Heights here are from the cupboard's floor, widths from its centreline. The panel closes the rear of a round-topped cupboard and anchors the whole cabinet to the wall: its sides have upright grain and rebates 9 deep that reach out to 194 and up to 517, and from there a bent roof skin with an inner radius of 194, centred at 484, rests on its edge. Two webbing straps, 200 between eyelets, must be fixed to it high up, clear of a shelf whose top is at 218, and must reach wall screws that can be driven from beside the cupboard, whose outer faces are at 205. A child hauling on a drawer pulls the pair straight out from the wall with up to 91 N; each strap is rated at 600 N. We build 20 cabinets a year.

The curved edge is a gluing face for the roof and has to keep its shape through the seasons, so the panel is 9 mm oak-faced plywood, routed to outline. It is 388 wide and 678 high, with a half-round head of radius 194 that starts at 484.

The strap holes are 4.5, for M4 bolts, and stand 440 up and 120 either side of the centre. That is near the top of the straight part, where the straps have a long lever against tipping, and a hand reaches the bolts above the shelf. Swung out sideways, a strap's far eyelet comes to 320, which is 115 beyond the cupboard's side and open to a screwdriver.

With a 12 mm washer under each bolt head, even the strap's full 600 N shears the plywood at only 600/(π × 12 × 9) = 1.8 MPa.

The part in CadQuery (millimetres):

```python
"""Cupboard back."""

import cadquery as cq

BACK = 9
SPRING = 484
ARCH_R = 165
CORNICE_H = 33
DOME_T = 4
DOME_R = ARCH_R + CORNICE_H - DOME_T
STRAP_HOLES = [(x, 440) for x in (-120, 120)]
STRAP_EYES = (4.5, 5.5)

back = (
    cq.Workplane("XZ")
    .moveTo(-DOME_R, 0)
    .lineTo(DOME_R, 0)
    .lineTo(DOME_R, SPRING)
    .threePointArc((0, SPRING + DOME_R), (-DOME_R, SPRING))
    .close()
    .extrude(BACK)
    .faces("<Y")
    .workplane(origin=(0, 0, 0))
    .pushPoints(STRAP_HOLES)
    .hole(STRAP_EYES[0])
)

result = back
```
